- Upper cover of a spraying drone's nose, which also carries a radar and a pair of cameras.
- Datum: centreline, front face of the cross beam, height of the rail tops.
- Rails: 115 mm to each side, M4 threads 31 and 168 mm forward.
- Radar: 110 mm flange, level, 113 mm forward and 63 mm up. Three M4 screws on a 32 mm radius; the cable leaves at its centre. About 0.5 kg, at 1.8 g.
- Cameras: 189 mm forward, housing top 45 mm up; 11.6 mm lenses 60 mm to each side, 2.9 mm screws 30 mm to each side.
- Side covers end 7.7 mm up. The front cover's joint passes 213 mm forward at 54 mm up and leans 13° forward.
- Tank corners, each side: 83 mm out and 3 mm forward; 165 out, 128 back; 190 out, 193 back. The tank is weighed, so it must hang free.
- Sun, rain, chemicals; 5,000 a year.

This cover faces the sun all season, so I mould it in ASA, which keeps its colour and toughness without paint. The wall is 2.2 mm.

Four wells run from the skin down to the rails, with a 2.5 mm floor under each M4 head. They widen upward by 1°, so they leave the mould with the rest. The load goes straight into the rails. The skin spans between the wells; behind them the wings overhang by 215 mm, but carry only themselves.

The roof slopes by 2°, so the radar gets a raised, level pad with a 20 mm cable hole. Two bosses under the roof take the cameras' screws, and 12.5 mm openings clear the lenses.

Behind, the cover runs on as a wing on each side of the tank. Its cut-out follows the tank's corners at about 3 mm, so the tank stays free on its load cells. Joints to the other covers have 0.3 mm of gap.

CAD program (FreeCAD, mm):

```python
"""Nose top, in the frame's coordinates: nose toward -y, the cross beam's front face at y = -377, the rail tops at z = 30."""

import math
import FreeCAD as App
import Part
from FreeCAD import Vector

DRAFT = 1
CLEAR = {2.5: 2.9, 3: 3.4, 4: 4.5, 5: 5.5, 6: 6.6, 8: 9}  # ISO 273 medium
PILOT = 2.3  # for 2.9 mm thread-forming screws
RAIL_X = 115
RAIL_Z = 22
RAIL_W = 16
TOP_SCREWS_Y = (-408, -545)
RADAR_SCREW_R = 32
RADAR_SEAT_Z = 93
SHELL_WALL, SHELL_SEAM, SEAM_GAP = 2.2, 38, 0.3
NOSE_TIP = -685
NOSE_HALF = 155
RADAR_Y, RADAR_Z, DECK_SLOPE = -490, 88, 2
NOSE_FACETS = [((0, RADAR_Y, RADAR_Z), -90, 90 - DECK_SLOPE), ((0, NOSE_TIP, 60), -90, 77), ((0, NOSE_TIP, 30), -90, 0), ((0, NOSE_TIP, 2), -90, -41),
               ((0, -535, -132), -45, -88), ((NOSE_HALF, NOSE_TIP, SHELL_SEAM), -6, -6), ((NOSE_HALF, NOSE_TIP, SHELL_SEAM), -6, 16),
               ((193, -300, SHELL_SEAM), 0, 10), ((0, -255, 96), 90, 48)]
NOSE_EDGE = 9
COVER_SEAM = ((0, -590, 84), 13)  # a point of the front cover's joint, and its lean
TANK_FRONT = -380
VISION_Y, VISION_X, VISION_TOP, VISION_SCREW_X = -566, 60, 75, 30
Z = Vector(0, 0, 1)
BOTH = (1, -1)


def sin(angle):
    return math.sin(math.radians(angle))


def cos(angle):
    return math.cos(math.radians(angle))


def tan(angle):
    return math.tan(math.radians(angle))


def ring_of(count, radius, start=0):
    return [(radius * cos(start + k * 360 / count), radius * sin(start + k * 360 / count)) for k in range(count)]


def trimmed(shape, point, normal):
    """Cuts away all that lies beyond a plane, on the side its normal points to."""
    waste = Part.makeBox(5000, 5000, 5000, Vector(-2500, -2500, 0))
    waste.Placement = App.Placement(point, App.Rotation(Z, normal))
    return shape.cut(waste)


def boss(at, d, height, draft=0):
    """A round boss, or a cored hole to cut, of diameter d at its root."""
    if draft:
        return Part.makeCone(d / 2, d / 2 - height * tan(draft), height, Vector(*at))
    return Part.makeCylinder(d / 2, height, Vector(*at))


def faceted(facets, inset, radius):
    """A convex body trimmed by planes (point, bearing of the normal from +x, its elevation), its edges rounded."""
    body = Part.makeBox(1600, 1600, 1600, Vector(-800, -800, -800))
    for (x, y, z), bearing, rise in facets:
        for side in BOTH if abs(cos(bearing) * cos(rise)) > 1e-6 else (1,):
            normal = Vector(side * cos(bearing) * cos(rise), sin(bearing) * cos(rise), sin(rise))
            body = trimmed(body, Vector(side * x, y, z) - normal * radius, normal)
    return body.Solids[0].makeOffsetShape(radius - inset, 1e-4, inter=True, join=0)


WELL_FLOOR = 2.5


def screw_well(shape, seat, d, within):
    """A tube from a shell's wall down to seat, with a screw of diameter d at its floor."""
    head = 1.9 * d + 0.6
    shape = shape.fuse(boss(seat, head + 2.6, 120, -DRAFT).common(within)).removeSplitter()
    x, y, z = seat
    bore = Part.makeCone(head / 2, head / 2 + 120 * tan(DRAFT), 120 - WELL_FLOOR, Vector(x, y, z + WELL_FLOOR))
    return shape.cut(boss(seat, CLEAR[d], WELL_FLOOR)).cut(bore)


RADAR_SCREWS = ring_of(3, RADAR_SCREW_R, 90)


def nose_skin(inset=0):
    """The top runs on as a wing on each side of the tank."""
    skin = faceted(NOSE_FACETS, inset, NOSE_EDGE)
    rim = Part.makeCylinder(76 - inset, 13 - inset, Vector(0, RADAR_Y, 70))
    seat = Part.makeCone(76 - inset, 57 - inset / 3, RADAR_SEAT_Z - 83, Vector(0, RADAR_Y, 83 - inset))
    return skin.fuse(rim.fuse(seat)).removeSplitter()


top = nose_skin(0).cut(nose_skin(SHELL_WALL))
seam_normal = Vector(0, cos(COVER_SEAM[1]), sin(COVER_SEAM[1]))
top = trimmed(top, Vector(*COVER_SEAM[0]) + seam_normal * SEAM_GAP, seam_normal * -1)
top = trimmed(top, Vector(0, 0, SHELL_SEAM), Vector(0, 0, -1))

tank = [(85, TANK_FRONT - 3), (168, -250), (205, -154), (205, -100)]
corners = [Vector(x, y, 0) for x, y in tank + [(-x, y) for x, y in tank[::-1]]]
tank_room = Part.Face(Part.makePolygon(corners + corners[:1])).extrude(Z * 150)
tank_room = tank_room.makeFillet(12, [e for e in tank_room.Edges if e.BoundBox.ZLength > 100])
top = top.cut(tank_room)

within = nose_skin(1)
for side in BOTH:
    for y in TOP_SCREWS_Y:
        top = screw_well(top, (side * RAIL_X, y, RAIL_Z + RAIL_W / 2), 4, within)
    top = top.cut(boss((side * VISION_X, VISION_Y, 70), 12, 30, -DRAFT))
    top = top.fuse(boss((side * VISION_SCREW_X, VISION_Y, VISION_TOP), 5.6, 9, -DRAFT)).removeSplitter()
    top = top.cut(boss((side * VISION_SCREW_X, VISION_Y, VISION_TOP), PILOT, 8))
top = top.cut(boss((0, RADAR_Y, 80), 20, 20))
for x, y in RADAR_SCREWS:
    top = top.cut(boss((x, RADAR_Y + y, 80), CLEAR[4], 20))

result = top.removeSplitter()
Part.show(result)
```
